A drone's camera mount, about 50 g, hangs from a fixed plate on soft rubber isolators. In a hard landing it could tear them out. Two catchers, one each side, must stop it first.

- The mount's own plate is 2 mm thick. Its top is 17 mm below the underside of the fixed plate, also 2 mm thick.
- Each catcher stands on the mount's plate, over a 2.4 mm hole for a tapping screw from below, 2.2 x 8 mm.
- It passes a 9 mm hole in the fixed plate, and must not touch it while the mount sways up to 2 mm.
- A foam ring, 3 mm thick, will be stuck to it as a buffer. That ring should land on the fixed plate after a drop of 4 mm.
- The landing stops the drone at 176 m/s².
- It is put in from above. 200 a year.

The catcher has to hang over the fixed plate, pass its hole freely and be held from below. That makes it a pin with a broad head.

A 5 mm shank in the 9 mm hole leaves the 2 mm of sway. The head is 13 mm across, so it still just covers the hole when the mount has swayed that far. The foam ring goes under the head, round the shank.

The length under the head is a plain sum: 17 mm between the plates, 2 mm of plate, 4 mm of drop and 3 mm of foam, together 26 mm.

The mount runs on for 4 mm before the foam catches it, and the foam gives about 2 mm, so the catch is harder than the landing. Its force peaks near 2 x 0.05 kg x 176 x (4 + 2) / 2 = 53 N, or 26 N on each pin. That bends the head with about 12 MPa where it meets the shank. Sintered PA12 bears over 40 MPa, so it is ample, and it needs no tool. The head is 1.6 mm thick. A 1.7 mm hole, 7.5 mm deep, takes the 6 mm of screw that comes through the mount's plate and lets it cut its own thread.

The model, in CadQuery:

```python
"""Drop pin."""

import math
import cadquery as cq

LEAD_IN = 0.4
LEG_LENGTH = 232
LEG_ANGLE = 33
FOOT_D = 11.6
TEE = 20
SOCKET_SEAT = 8  # the leg stops here
FRAME_Z = TEE / 2 + (SOCKET_SEAT + LEG_LENGTH) * math.cos(math.radians(LEG_ANGLE)) + FOOT_D / 2
PLATE_T = 2
CLAMP = (8, 32, 20)  # a pair of halves
LOWER_TOP = FRAME_Z - CLAMP[2] / 2
CAMERA_Z = FRAME_Z - 70
BOX_TOP = 39
GIMBAL_PLATE_Z = CAMERA_Z + BOX_TOP
DROP_PIN_D = 5
DROP_HEAD, DROP_PAD, DROP_TRAVEL = (13, 1.6), 3, 4  # the head's diameter and thickness, the foam ring's thickness, and the drop until the ring lands
DROP_PAD_Z = LOWER_TOP + DROP_TRAVEL

length = DROP_PAD_Z + DROP_PAD - GIMBAL_PLATE_Z - PLATE_T
pin = (
    cq.Workplane("XY")
    .circle(DROP_PIN_D / 2)
    .extrude(length)
    .faces("<Z")
    .edges()
    .chamfer(LEAD_IN)
    .faces(">Z")
    .workplane()
    .circle(DROP_HEAD[0] / 2)
    .extrude(DROP_HEAD[1])
    .faces("<Z")
    .workplane()
    .hole(1.7, 7.5)
)

result = pin
```
